The battery of our solar tracker is three 21700 cells side by side, 23 mm apart, held at each end by a plastic holder. Nickel strips join the cells there. I need an insulator that closes each end, so that no tool, loose screw or wire can touch the strips.

The holder's end face is flat and follows three circles of 25.5 mm round the cells, with the waists between them rounded at 0.6 mm. It has a 15 mm opening over each cell and slots 9.2 mm wide for the strips, one of which runs across from cell to cell. The strips lie 1.2 mm below the face, and their tabs leave the slots at the top edge, toward a circuit board.

An aluminium pillar of the housing stands 7 mm from one end face.

The pack gives 10.8 V and could drive some 150 A through a short. It sits in a closed housing at −5 to 35 °C. There are two ends per tracker: 4,000 a year.

All this part does is keep metal off live strips, so it is a sheet: 0.5 mm polycarbonate film with an adhesive back, cut on a steel-rule die. PC insulates well and is stiff enough at this thickness to bridge the 15 mm openings without sagging onto the strips 1.2 mm below.

It is one piece and not three discs, because a strip crosses from cell to cell and would lie partly bare between them. The outline is three 25 mm circles at 23 mm pitch, which merge into each other, with the waists rounded at 0.8 mm. Round the cells it stays about 0.3 mm inside the holder's edge, so a slightly crooked film doesn't stick out and peel. At the four waists that takes the small radius: the holder ends 6.2 mm from the middle line there and the film at 5.9 mm, again 0.3 mm inside. A radius of 3 mm would be easier to bend into the die's rule, but the film would then reach 7.4 mm, and 1.2 mm of it would stand out with its adhesive bare.

The shape is the same both ways round, so one die serves both ends. With the film on, 6.5 mm remain to the aluminium pillar.

CAD program (FreeCAD, mm):

```python
"""Pack insulator. Self-adhesive film that shuts the strips into the holder's slots."""

import math

import FreeCAD as App
import Part
from FreeCAD import Vector

CELL_BORE = 21.5
CELL_PITCH = 23
INSULATOR_THICK = 0.5

RADIUS = (CELL_BORE + 3.5) / 2
FILLET = 0.8

# Each fillet's centre lies midway between two discs, tangent to both
mid_x = CELL_PITCH / 2
mid_y = math.sqrt((RADIUS + FILLET) ** 2 - mid_x ** 2)
waist = mid_y - FILLET

# Where the fillets meet the middle disc and the end discs
tx = mid_x * RADIUS / (RADIUS + FILLET)
ty = mid_y * RADIUS / (RADIUS + FILLET)
ex = CELL_PITCH - tx
end = CELL_PITCH + RADIUS

# Outline, counterclockwise: every second point is the middle of an arc
outline = [
    Vector(-tx, -ty, 0), Vector(0, -RADIUS, 0),
    Vector(tx, -ty, 0), Vector(mid_x, -waist, 0),
    Vector(ex, -ty, 0), Vector(end, 0, 0),
    Vector(ex, ty, 0), Vector(mid_x, waist, 0),
    Vector(tx, ty, 0), Vector(0, RADIUS, 0),
    Vector(-tx, ty, 0), Vector(-mid_x, waist, 0),
    Vector(-ex, ty, 0), Vector(-end, 0, 0),
    Vector(-ex, -ty, 0), Vector(-mid_x, -waist, 0),
]
arcs = [
    Part.Arc(outline[i], outline[i + 1], outline[(i + 2) % len(outline)]).toShape()
    for i in range(0, len(outline), 2)
]
plan = Part.Face(Part.Wire(arcs))

result = plan.extrude(Vector(0, 0, INSULATOR_THICK))
Part.show(result)
```
